This shaft carries a motor's torque out of a sealed box into pool water. Three go into each machine, two for the tracks and one for the pump: 60,000 a year. All lengths run outward from the motor's face.

- Motor shaft: 8 mm, 7 mm over its flat, ending at 20 mm. It must see no side load.
- Two ball bearings, 15 x 24 x 5, at 9.5 to 14.5 and 23.5 to 28.5 mm.
- Two lip seals for a 10 mm shaft, between 30 and 42.5 mm.
- The driven wheel seats at 44 mm. It has a 6.25 mm square hole 9 mm deep, then a 2 mm web with a hole for an M3 screw.

Worst loads: 1.5 N m at 100 rpm with 138 N sideways at 50.5 mm; or 0.32 N m at 2,700 rpm. Outside the seals it stands in chlorinated or salt water.

The side load tells at two places. Where the shaft drops to the 10 mm seal land, 138 N x 21.5 mm gives 2,970 N mm, or 30 MPa. At the root of the square, 138 N x 6.5 mm gives 900 N mm, or about 35 MPa at its corners. Both are little for 316 stainless. I choose that steel for the salt water. It can't be hardened like a tool steel, so the land will wear in time.

The inner end is a socket 8.2 mm wide and 7.2 mm over its flat. This play lets it pass torque but no side load. A drilled hole runs 2.5 mm deeper, as room for the broach's chips.

A 17 mm collar between the 15 mm journals spaces the bearings. The land is smaller than the journals, so the bearing slides over it unharmed, and its end tapers to 8.4 mm to lead the seal lips on. The outer end is milled to a 6 mm square and tapped M3.

The shaft is turned from bar; journals and land are ground last.

The model, in CadQuery:

```python
"""Output shaft."""

import math
import cadquery as cq

FAR = 260  # beyond every face of the robot
SIDE_X = 155.5  # the chassis's side face, from which the running gear is measured
GEAR_FROM = 5.5
SHAFT_D, SHAFT_END_D, SHAFT_SQUARE, SHAFT_END_L = 10, 8, 6, 9
MOTOR_FACE_X = 117
MOTOR_FLAT = 7
BEARING_BORE = 15
BEARING_W = 5
BEARINGS_AT = (9.5, 23.5)
JOURNAL_D = BEARING_BORE + 0.01
SHAFT_COLLAR_D = 17
HOUSING_WEB = BEARINGS_AT[1] + BEARING_W
SEAL_LEAD_D = 8.4
SOCKET_FROM, SOCKET_TO, SOCKET_PLAY, CHIP_ROOM = 8.5, 20.5, 0.2, 2.5  # slides onto the motor's flat, and passes only torque
SHOULDER_Z = SIDE_X + GEAR_FROM - MOTOR_FACE_X
END_TAP_L, END_DRILL_L = 8, 11


def turned(corners, x=0):
    """The half section (radius, z), revolved about the upright axis at x."""
    return cq.Workplane("XZ", origin=(x, 0, 0)).polyline(corners).close().revolve(360, (0, 0, 0), (0, 1, 0))


def driven_end(shoulder):
    """The square end that takes a pinion or the impeller, and its M3 hole."""
    end = shoulder + SHAFT_END_L
    square = cq.Workplane("XY", origin=(0, 0, shoulder)).rect(SHAFT_SQUARE, SHAFT_SQUARE).extrude(SHAFT_END_L)
    stub = (
        cq.Workplane("XY", origin=(0, 0, shoulder))
        .circle(SHAFT_END_D / 2)
        .extrude(SHAFT_END_L)
        .faces(">Z")
        .chamfer(0.4)
        .intersect(square)
    )
    hole = turned([(0, end), (1.5, end), (1.5, end - END_TAP_L), (1.25, end - END_TAP_L), (1.25, end - END_DRILL_L), (0, end - END_DRILL_L - 0.75)])
    return stub, hole


def output_shaft_line():
    """The outline (radius, z) from the socket's mouth to the shoulder; the slope leads the lips on."""
    land, journal, collar = SHAFT_D / 2, JOURNAL_D / 2, SHAFT_COLLAR_D / 2
    near, far, step = BEARINGS_AT[0] + BEARING_W, BEARINGS_AT[1], HOUSING_WEB + 0.5
    return [(journal - 0.4, SOCKET_FROM), (journal, SOCKET_FROM + 0.4), (journal, near), (collar, near), (collar, far), (journal, far), (journal, step - 0.4),
            (journal - 0.4, step), (land, step), (land, SHOULDER_Z - 1.5), (SEAL_LEAD_D / 2, SHOULDER_Z)]


def socket_sizes():
    """The radius of the socket for the motor's shaft, and how far its flat lies from the axis."""
    return (SHAFT_END_D + SOCKET_PLAY) / 2, MOTOR_FLAT - (SHAFT_END_D - SOCKET_PLAY) / 2


stub, hole = driven_end(SHOULDER_Z)
(r, flat), bottom = socket_sizes(), SOCKET_TO + CHIP_ROOM
drill = (r + flat) / 2

socket = (
    cq.Workplane("XY", origin=(0, 0, SOCKET_FROM))
    .circle(r)
    .extrude(SOCKET_TO - SOCKET_FROM)
    .intersect(cq.Workplane("XY").box(2 * FAR, 2 * FAR, 2 * FAR).translate((flat - FAR, 0, 0)))
)
# the broach's pilot hole
pilot = turned([(0, SOCKET_FROM), (drill, SOCKET_FROM), (drill, bottom), (0, bottom + drill * math.tan(math.radians(31)))], drill - r)

result = (
    turned([*output_shaft_line(), (0, SHOULDER_Z), (0, SOCKET_FROM + r + 0.4), (r + 0.4, SOCKET_FROM)])
    .union(stub)
    .cut(hole)
    .cut(socket)
    .cut(pilot)
)
```
